This part is the floor and both ends of a desktop audio console, and a folded cover 248.5 mm wide drops between the ends. Taking the middle of the cover's front face and the floor's upper surface as datum, the cover rises 29.8 mm at the front, slopes up at 30° to 77 mm, then runs level to its rear face at y = 142; its two flanges, 246 mm wide, rest on the floor and take M3 screws from below at x = ±95, y = 9.5 and 132.5. The ends must hide the cover's cut edges, the screws must also join the two electrically, and four stick-on feet, 12 mm across and 5 mm high, carry the console indoors with a hand leaning on it at 100 N; 400 are needed a year.

A floor with two ends is one sheet with two folds, so it needs no welds and no tooling at 400 a year. I take aluminium 5052-H32, laser cut, folded and powder coated, with the coat masked at the screw seats for the electrical joint.

The cheeks stand free along their upper edges. At 2 mm they are 2.4 times as stiff as at 1.5 mm, since stiffness goes with thickness cubed. They are 250 mm apart inside, 0.75 mm clear of the cover on each side. The 2 mm inside radius leaves a flat floor of 246 mm, just what the flanges need.

The cheeks follow the cover's profile and stand 2 mm beyond it at front, slope, top and rear, which hides its edges. That makes the part 254 wide, 146 deep and 81 high. Exposed upper corners are rounded to 2 mm. The four screw holes are 4 mm, so an M3 screw has 0.5 mm of play all round for folding errors.

The model, in FreeCAD:

```python
"""Base, floor down.

The origin is mid-width at the part's front edge, on the floor's underside:
2 mm in front of the cover's front face and 2 mm below the floor's upper surface.
"""

import FreeCAD as App
import Part
from FreeCAD import Vector
from math import radians, tan

WIDTH, DEPTH, HEIGHT, FRONT, SLOPE = 254, 146, 81, 33, 30
BASE_T = 2
BEND_R = 2
CORNER_R = 2
SCREWS = [(x, y) for x in (-95, 95) for y in (11.5, DEPTH - 11.5)]
SCREW_HOLE = 4


def cheek_outline():
    run = (HEIGHT - FRONT) / tan(radians(SLOPE))
    return [(0, 0), (DEPTH, 0), (DEPTH, HEIGHT), (run, HEIGHT), (0, FRONT)]


def bend_edges(shape):
    """The two bottom edges that run front to back."""
    bottom = shape.BoundBox.ZMin
    return [
        e for e in shape.Edges
        if e.BoundBox.YLength > 1 and e.BoundBox.ZMax < bottom + 1
    ]


inside = Part.makeBox(
    WIDTH - 2 * BASE_T, DEPTH, HEIGHT, Vector(-WIDTH / 2 + BASE_T, 0, BASE_T)
)
inside = inside.makeFillet(BEND_R, bend_edges(inside))

points = [Vector(-WIDTH / 2, y, z) for y, z in cheek_outline()]
profile = Part.Face(Part.makePolygon(points + points[:1]))
base = profile.extrude(Vector(WIDTH, 0, 0))

corners = [e for e in base.Edges if e.BoundBox.XLength > 1 and e.BoundBox.ZMin > 1]
base = base.makeFillet(CORNER_R, corners)
base = base.makeFillet(BEND_R + BASE_T, bend_edges(base))
base = base.cut(inside)

for x, y in SCREWS:
    base = base.cut(Part.makeCylinder(SCREW_HOLE / 2, BASE_T, Vector(x, y, 0)))

result = base
Part.show(result)
```
